Left side beam of a spraying quadcopter; it carries two arms, tank, batteries and legs.

- Datum: outer face, mid-height; (x aft, z up), mm.
- Front fork, outside: M6 (−218,22), (−218,−14), (−320,±22); 8 mm dowels (−218,4), (−320,0); leads 50×26 at (−257,0). Rear fork: same, turned 180°.
- Latch, outside: M4 (45,−8), (67,−8). Hose block: M4 (−78,19), (−46,−19); tee 42×16 at (−62,0).
- Inside, 30 mm inboard: crossbeams M5 (−287±19,±23), (399±19,±23); partitions M5 (−131.5,±22), (243.5,±22); battery guides M4 (−198±35,0), (310±35,0); deck M4 (−345,−21), (−410,−21); leads 84×28 at (−372,14).
- Legs below, z −35: M4, x ±341 and ±403, 8.9 and 20.9 inboard. Tank above, z 35; M6 antenna at x −250, 10 inboard.
- Each rotor lifts 520 N, 626 mm outboard. Hosed down daily. 400 a year.

Each arm twists the beam with 520 × 0.626 = 326 N m, so the section has to be closed. A 30 × 70 mm hollow extrusion in 6063 gives about 25 MPa of shear in its 4 mm walls, and its inside is the duct for leads and hoses. The windows open the section locally, so they have round ends.

The walls differ because the threads do. The foot is 6 mm for the legs' M4 screws, the outer wall 5 mm for dowels and latch, and the inner wall and top 4 mm.

Screws to crossbeams and partitions seat on the inner wall, and their heads pass through 9.5 mm holes in the outer one. Fork screws go the other way, through 11 mm holes in the inner wall. The dowel holes are reamed 0.03 mm over size, so the fork slips on.

At 856 mm the beam ends 18 mm beyond its last deck screw. It is sawn to length, and a router and drilling jigs do the rest.

The model, in build123d:

```python
"""Left beam."""

from collections import namedtuple
from math import cos, radians, sin, tan
from build123d import *

ARM_Z = 565
FRONT, REAR, LEFT, RIGHT = -1, 1, -1, 1
TANK_X = 56
PACK_X = {FRONT: TANK_X - 254, REAR: TANK_X + 254}
PARTITION_X = (TANK_X - 187.5, TANK_X + 187.5)
CROSSBEAM_X = {FRONT: TANK_X - 343, REAR: TANK_X + 343}
BEAM_L, BEAM_W, BEAM_H, BEAM_Y = 856, 30, 70, 180
BEAM_FOOT = ARM_Z - BEAM_H / 2
WALL_OUT, WALL_IN, WALL_TOP, WALL_FOOT = 5, 4, 4, 6
ARM_SLOT_X, ARM_SLOT = 257, (50, 26)  # leads and hose pass from beam to fork
NOSE_SLOT_X, NOSE_SLOT_Z, NOSE_SLOT = -372, 14, (84, 28)
HOSE_X, TEE_SLOT = -62, (42, 16)
FORK_SCREWS = [(218, 22), (218, -14), (320, 22), (320, -22)]  # along and up the beam, at the front
FORK_DOWELS = [(218, 4), (320, 0)]
DOWEL_D = 8
DOWEL_SLIP_D = DOWEL_D + 0.03
PORT_X = 19
PORT_Z = 23
PARTITION_SCREW_Z = 22
ANTENNA_X, ANTENNA_Y = -250, 170
PAYLOAD_PLUG_X, PAYLOAD_THREAD, RADIO_ANTENNA_X = 150, 13, -200  # under the right beam
LEG_BEND_R = 70
LEG_RAKE = 20
LEG_LEAN = 14
SKID_Y, SKID_Z, SKID_STRAIGHT = 290, 21, 906
MOUNT_SCREWS = [(x, y) for x in (-21, 41) for y in (-4, 8)]
LATCH_SCREW_X = 11
LATCH_SCREW_Z = -8
GUIDE_SCREW_X = 35
NOSE_DECK_SCREW_X, NOSE_DECK_SCREW_Z = (-345, -410), 544
PITCH = {3: 0.5, 4: 0.7, 5: 0.8, 6: 1, 8: 1.25, 10: 1, 13: 1}  # M10 and M13 are fine threads
UP, DOWN = (0, 0, 1), (0, 0, -1)
Bore = namedtuple("Bore", "at along d depth kind", defaults=["through"])  # through, blind, reamed, reamed blind, tapped, tapped fine or tapped blind


def sink(bores):
    """Cuts holes; a blind thread is drilled three pitches deeper, a blind reamed hole a millimetre."""
    cores = [b._replace(d=b.d - PITCH[b.d], depth=b.depth + 3 * PITCH[b.d]) for b in bores if b.kind == "tapped blind"]
    cores += [b._replace(d=b.d - 0.2, depth=b.depth + 1) for b in bores if b.kind == "reamed blind"]
    add([Solid.make_cylinder(b.d / 2, b.depth, Plane(b.at, z_dir=b.along)) for b in [*bores, *cores]], mode=Mode.SUBTRACT)


def outline(corners, plane=Plane.XY):
    """A face through corners (x, y) or (x, y, radius)."""
    with BuildSketch() as sketch:
        with BuildLine():
            FilletPolyline(*[c[:2] for c in corners], radius=[c[2] if len(c) > 2 else 0 for c in corners], close=True) if any(len(c) > 2 for c in corners) else Polyline(*corners, close=True)
        make_face()
    face = sketch.sketch.face()
    return plane * (face if face.normal_at().Z > 0 else -face)


def polar(r, angle):
    return r * cos(radians(angle)), r * sin(radians(angle))


def leg_point(rise):
    """The leg's centre line in its own plane: x at that rise over the skid."""
    x, z = polar(LEG_BEND_R, LEG_RAKE)
    return SKID_STRAIGHT / 2 + x - (rise - LEG_BEND_R - z) * tan(radians(LEG_RAKE))


def on_leg(end, side, z):
    rise = (z - SKID_Z) / cos(radians(LEG_LEAN))
    return Vector(end * leg_point(rise), side * (SKID_Y - rise * sin(radians(LEG_LEAN))), z)


BEAM_SECTION = [(0, -BEAM_H / 2, 1.5), (BEAM_W, -BEAM_H / 2, 1.5), (BEAM_W, BEAM_H / 2, 1.5), (0, BEAM_H / 2, 1.5)]
BEAM_VOID = [(y, z, 1) for y, z in ((WALL_OUT, WALL_FOOT - BEAM_H / 2), (BEAM_W - WALL_IN, WALL_FOOT - BEAM_H / 2), (BEAM_W - WALL_IN, BEAM_H / 2 - WALL_TOP), (WALL_OUT, BEAM_H / 2 - WALL_TOP))]
FORK_SPOTS = [(end * x, -end * z) for end in (FRONT, REAR) for x, z in FORK_SCREWS]
DOWEL_SPOTS = [(end * x, -end * z) for end in (FRONT, REAR) for x, z in FORK_DOWELS]
CROSSBEAM_SPOTS = [(c + x, z) for c in CROSSBEAM_X.values() for x in (-PORT_X, PORT_X) for z in (-PORT_Z, PORT_Z)]
PARTITION_SPOTS = [(x, z) for x in PARTITION_X for z in (-PARTITION_SCREW_Z, PARTITION_SCREW_Z)]
GUIDE_SPOTS = [(c + x, 0) for c in PACK_X.values() for x in (-GUIDE_SCREW_X, GUIDE_SCREW_X)]
DECK_SPOTS = [(x, NOSE_DECK_SCREW_Z - ARM_Z) for x in NOSE_DECK_SCREW_X]
LATCH_SPOTS = [(TANK_X + x, LATCH_SCREW_Z) for x in (-LATCH_SCREW_X, LATCH_SCREW_X)]
HOSE_BLOCK_SCREWS = [(-16, 19), (16, -19)]
OUTER_SLOTS = [(-ARM_SLOT_X, 0, *ARM_SLOT), (ARM_SLOT_X, 0, *ARM_SLOT), (HOSE_X, 0, *TEE_SLOT)]
INNER_SLOTS = [(NOSE_SLOT_X, NOSE_SLOT_Z, *NOSE_SLOT)]


def beam_holes(side):
    """A side beam's origin lies halfway up its outer face."""
    inward = -side
    outer = lambda spots, d, kind="through": [Bore((x, 0, z), (0, inward, 0), d, WALL_OUT, kind) for x, z in spots]
    inner = lambda spots, d, kind="through": [Bore((x, inward * BEAM_W, z), (0, side, 0), d, WALL_IN, kind) for x, z in spots]
    top = on_leg(REAR, RIGHT, BEAM_FOOT)
    return [
        *outer(FORK_SPOTS, 6.6), *inner(FORK_SPOTS, 11), *outer(DOWEL_SPOTS, DOWEL_SLIP_D, "reamed"),
        *outer(CROSSBEAM_SPOTS + PARTITION_SPOTS, 9.5), *inner(CROSSBEAM_SPOTS + PARTITION_SPOTS, 5.5),
        *outer(LATCH_SPOTS + [(HOSE_X + inward * x, z) for x, z in HOSE_BLOCK_SCREWS], 4, "tapped"),
        *inner(GUIDE_SPOTS + DECK_SPOTS, 4, "tapped"),
        *[Bore((end * (top.X + x), inward * (BEAM_Y - top.Y - y), -BEAM_H / 2), UP, 4, WALL_FOOT, "tapped") for end in (FRONT, REAR) for x, y in MOUNT_SCREWS],
        Bore((ANTENNA_X, inward * (BEAM_Y - ANTENNA_Y), BEAM_H / 2), DOWN, 6, WALL_TOP, "tapped"),
        *[Bore((x, inward * BEAM_W / 2, -BEAM_H / 2), UP, d, WALL_FOOT, "tapped") for x, d in ((PAYLOAD_PLUG_X, PAYLOAD_THREAD), (RADIO_ANTENNA_X, 6))] * (side == RIGHT),
        *inner([(TANK_X, 0)], 4, "tapped") * (side == RIGHT),
    ]


side = LEFT

with BuildPart() as beam:
    section = Plane.YZ.offset(-BEAM_L / 2)
    extrude(outline([(-side * y, z, r) for y, z, r in BEAM_SECTION], section), BEAM_L)
    extrude(outline([(-side * y, z, r) for y, z, r in BEAM_VOID], section), BEAM_L, mode=Mode.SUBTRACT)
    for slots, y, wall in ((OUTER_SLOTS, WALL_OUT / 2, WALL_OUT), (INNER_SLOTS, BEAM_W - WALL_IN / 2, WALL_IN)):
        with BuildSketch(Plane.XZ.offset(side * y)):
            for x, z, length, height in slots:
                with Locations((x, z)):
                    SlotOverall(length, height)
        extrude(amount=wall / 2, both=True, mode=Mode.SUBTRACT)
    sink(beam_holes(side))

result = beam.part
```
